Please design the fixed part of a stand leg for a free-standing 112 kg robot. We need four a year.

Measure from the robot's vertical axis. The steel hub's face is at 193 mm, with an M38 × 1.5 thread 44 mm deep, level and pointing outward. A 29.8 mm round extension slides in from the outer end. It starts at 480 mm and carries the foot at 800 mm. A collar of 35 mm bore, 50 mm long, is pressed on your outer end and finishes at 592 mm. Two opposed M5 screws, at the collar's mid-length, reach through your part to clamp the extension.

In the worst case the stand rocks on two opposite legs, and the foot pushes up with 670 N. The leg must unscrew for transport. It is used indoors.

The leg is a cantilever that must also be a sleeve, so I start from 40 × 30 mm mild steel tube, sawn to length. The 30 mm bore leaves the extension 0.2 mm to slide.

One end is threaded M38 over 42 mm, which leaves a 1 mm shoulder to pull up against the hub. The weakest section is the thread relief, 35.9 mm outside and 30 inside. There, 670 N × 607 mm = 407 N m gives 175 MPa, against a yield of 235.

The outer 50 mm is necked to 35.04 mm, a press fit in the collar. Only 2.5 mm of wall is left there, too thin for a sound M5 thread. The two cross holes are therefore plain, 5.5 mm, and the collar carries the threads. That wall is also too thin for a heavy press fit: 0.08 mm of interference would squeeze it to about 350 MPa at the bore, past the yield of 235. The neck's 0.04 mm halves the stress to about 175 MPa and closes the bore by less than 0.03 mm, so the extension still slides.

The part in OpenSCAD (millimetres):

```openscad
// Outrigger. z runs outward along the leg from the hub's face, which is 193 mm from the robot's axis.

$fn = 96;

press = 0.04;  // interference on the diameter; twice as much would yield the neck
lead_in = 0.5;
shoulder_lead_in = 0.3;

hub_reach = 193;

d = 40;
bore = 30;
end = 592;
thread = 38;
pitch = 1.5;
screwed = 42;
neck = 35;
collar = 50;
screw_clear = 5.5;  // M5

length = end - hub_reach;
eps = 0.01;

// The wall of the tube as (radius, level).
module section() {
    thread_r = thread / 2;
    relief_r = thread_r - 0.7 * pitch;
    r = d / 2;
    neck_r = (neck + press) / 2;
    bore_r = bore / 2;
    shoulder = length - collar;

    polygon([
        [bore_r + lead_in, -screwed],
        [thread_r - lead_in, -screwed],
        [thread_r, -screwed + lead_in],
        // thread relief
        [thread_r, -2 * pitch],
        [relief_r, -2 * pitch],
        [relief_r, 0],
        [r - shoulder_lead_in, 0],
        [r, shoulder_lead_in],
        [r, shoulder - lead_in],
        [r - lead_in, shoulder],
        [neck_r, shoulder],
        [neck_r, length - lead_in],
        [neck_r - lead_in, length],
        [bore_r + lead_in, length],
        [bore_r, length - lead_in],
        [bore_r, -screwed + lead_in]
    ]);
}

module outrigger() {
    difference() {
        rotate_extrude() section();

        // collar screws, through both walls
        translate([0, 0, length - collar / 2])
            rotate([90, 0, 0])
                cylinder(d = screw_clear, h = d + 2 * eps, center = true);
    }
}

outrigger();
```
